A laced forearm cuff carries a child's prosthetic hand on two wrist pivots. On the thumb side the cuff is open for its lace, so this part must reach the pivot from under the cuff.

Datum: the wrist axis at the inner face of the hand's hinge arm; x to the elbow, y inward, z up.

- Pivot: an M3 hexagon-head bolt from inside, head 2 mm high. It clamps a bush to the part's outer face; the bush's collar is 0.75 mm thick and needs 0.1 mm of clearance to the arm.
- The wearer's skin is at y = 5 on the axis. The bolt's head must not stand out toward it, and no tool can hold it there.
- The underside of the cuff's floor rises to the rear at 11°. It has M3 inserts at (29.4, 18.5, −8.4), (29.4, 27.5, −8.4) and (47.1, 27.5, −4.9).
- Load: up to 55 N at the pivot as the hand grips.
- Sweat, 0 to 40 °C. Make 40 a year.

With no cuff wall beside the pivot, the part becomes a link that drops 29° from the axis and then turns inward as a foot under the floor. The link is 9 mm high and 4 mm thick at the pivot. That puts its inner face 4.85 mm from the arm, just clear of the skin. A hexagonal pocket 2 mm deep sinks the bolt's head flush and holds it, so nobody needs a tool inside the wrist.

The foot is 5 mm thick and spreads over all three inserts. Countersunk screws centre it, and the third, 18 mm behind the others, resists twisting.

It is printed in PLA on its lower edge, with support under the foot, so the layers follow the link's crank. The weak place is where the link runs into the foot, because the load there crosses the layers. A gusset 2.5 mm deep thickens that corner; its strength is to be tested. Pivot and foot holes are drilled to size. Between pivot and foot the link has no holes, as nothing is fixed to it there. A plain 3.2 mm hole 19 mm from the pivot would leave 5.8 of the link's 9 mm of height, so the stress of sideways bending would rise there by about half (9 / 5.8 = 1.55). One at 26 mm would cut into the root of the foot, the weak place itself.

CAD program (CadQuery, mm):

```python
"""Cuff stay. The near cuff bar: it drops below the lace gap and turns in, as a foot, under the cuff's floor. Three countersunk screws centre it there.

The origin is on the wrist axis at the link's outer face, 0.85 mm inward of the brief's datum. x runs down the link, 29 degrees below the brief's x, and z is tilted with it.
"""

import cadquery as cq

WRIST_X = 78
M3 = 3
PIVOT_HOLE = 3.2
SLOTTED_HEIGHT = 1.65
COUNTERSINK = M3 + 2 * SLOTTED_HEIGHT
HEX_HEAD = 2  # ISO 4017
NUT_POCKET = 5.8  # across flats
BUSH_COLLAR = 0.75
WRIST_GAP = BUSH_COLLAR + 0.1  # between the two bars of a wrist pivot
LEAD_IN = 0.4
HAND_WIDTH = 66
BAR_THICK = 5
ARM_THICK = 4
ARM_HEIGHT = 9
BAR_Y = HAND_WIDTH / 2 - BAR_THICK  # inner faces
ARM_Y = BAR_Y - ARM_THICK
CORNER = 1.5
CUFF_TILT = 22
CUFF_Y = 24.5  # outer face of the cuff's far wall
STAY_DROP, STAY_LENGTH, STAY_LAP, STAY_STEP, STAY_CRANK = 29, 29.5, 8, 0.8, 3
STAY_OVERHANG = 5
STAY_Y = -ARM_Y + WRIST_GAP  # outer face of its lap
FOOT_WIDTH, FOOT_ROOT, FOOT_THICK = 9, 16, 5
FOOT_ALONG = 27.5  # from the wrist, along the cuff's floor
FOOT_SCREWS = [(0, -6), (0, -15), (18, -6)]  # along the cuff's floor and across it from its far corner
GUSSET_DEPTH = 2.5  # under the foot, where the stay's end runs into it across the layers
GUSSET_ROOT, GUSSET_CREST = [(-10, 0), (0, 0), (0, 9), (-6, 9)], [(-9, 0), (-6, 0), (-6, 4.5), (-7, 4.5)]  # along the cuff's floor and in from the foot's near edge
CUFF_CORNER = 15
BEND_START, BEND_SKEW = 1.2, -11  # of the corner between the cuff's far wall and its floor
FLIP = cq.Location((0, 0, 0), (1, 0, 0), 180)
TO_NEAR, TO_FAR = cq.Location((0, 0, 0), (1, 0, 0), 90), cq.Location((0, 0, 0), (1, 0, 0), -90)  # turn +z to the thumb side and to the far side

CUFF = cq.Location((WRIST_X, CUFF_Y, 0), (0, 1, 0), -CUFF_TILT) * TO_NEAR
STAY = cq.Location((WRIST_X, STAY_Y, 0), (0, 1, 0), STAY_DROP)
CUFF_FLOOR = (
    cq.Location((0, BEND_START, CUFF_CORNER), (0, 0, 1), BEND_SKEW)
    * TO_FAR
    * cq.Location((FOOT_ALONG, 0, -CUFF_CORNER))
)

floor = STAY.inverse * CUFF * CUFF_FLOOR
reach = floor.toTuple()[0][1] - STAY_CRANK - 1
outer = [(-STAY_OVERHANG, 0), (STAY_LAP, 0), (STAY_LAP + 1, STAY_STEP), (STAY_LENGTH, STAY_CRANK)]

bar = (
    cq.Workplane("XY")
    .polyline(outer + [(STAY_LENGTH, STAY_CRANK + ARM_THICK), (STAY_LAP, ARM_THICK), (-STAY_OVERHANG, ARM_THICK)])
    .close()
    .extrude(ARM_HEIGHT / 2, both=True)
    .edges("|Y")
    .chamfer(CORNER)
)

half, (_, far), (_, near), (heel, _) = FOOT_WIDTH / 2, *FOOT_SCREWS
outline = [
    (half - FOOT_ROOT, -reach),
    (half, -reach),
    (half, near),
    (heel + half, far - half),
    (heel + half, far + half),
    (-half, far + half),
    (-half, near),
]
profile = cq.Sketch().polygon(outline + outline[:1]).vertices("not <Y").fillet(2 * CORNER)
foot = cq.Workplane(cq.Plane(floor)).placeSketch(profile).extrude(-FOOT_THICK)

gusset = (
    cq.Workplane(cq.Plane(floor * cq.Location((0, -reach, -FOOT_THICK))))
    .polyline(GUSSET_ROOT)
    .close()
    .workplane(offset=-GUSSET_DEPTH)
    .polyline(GUSSET_CREST)
    .close()
    .loft()
)

# The heads of the foot's screws, in the stay's frame.
heads = cq.Workplane(cq.Plane(floor * cq.Location((0, 0, -FOOT_THICK)) * FLIP))
stay = (
    bar.union(foot)
    .union(gusset)
    .copyWorkplane(heads)
    .pushPoints([(along, -across) for along, across in FOOT_SCREWS])
    .cskHole(PIVOT_HOLE, COUNTERSINK, 90, depth=FOOT_THICK + 1)
)

wrist = cq.Workplane("XZ", origin=(0, ARM_THICK, 0)).transformed(rotate=(0, 0, 30))
result = (
    stay.cut(wrist.circle(PIVOT_HOLE / 2).extrude(ARM_THICK))
    # holds the head of the near wrist bolt
    .cut(wrist.polygon(6, NUT_POCKET, circumscribed=True).extrude(HEX_HEAD))
    .cut(wrist.polygon(6, NUT_POCKET + 0.6, circumscribed=True).extrude(LEAD_IN, taper=45))
)
```
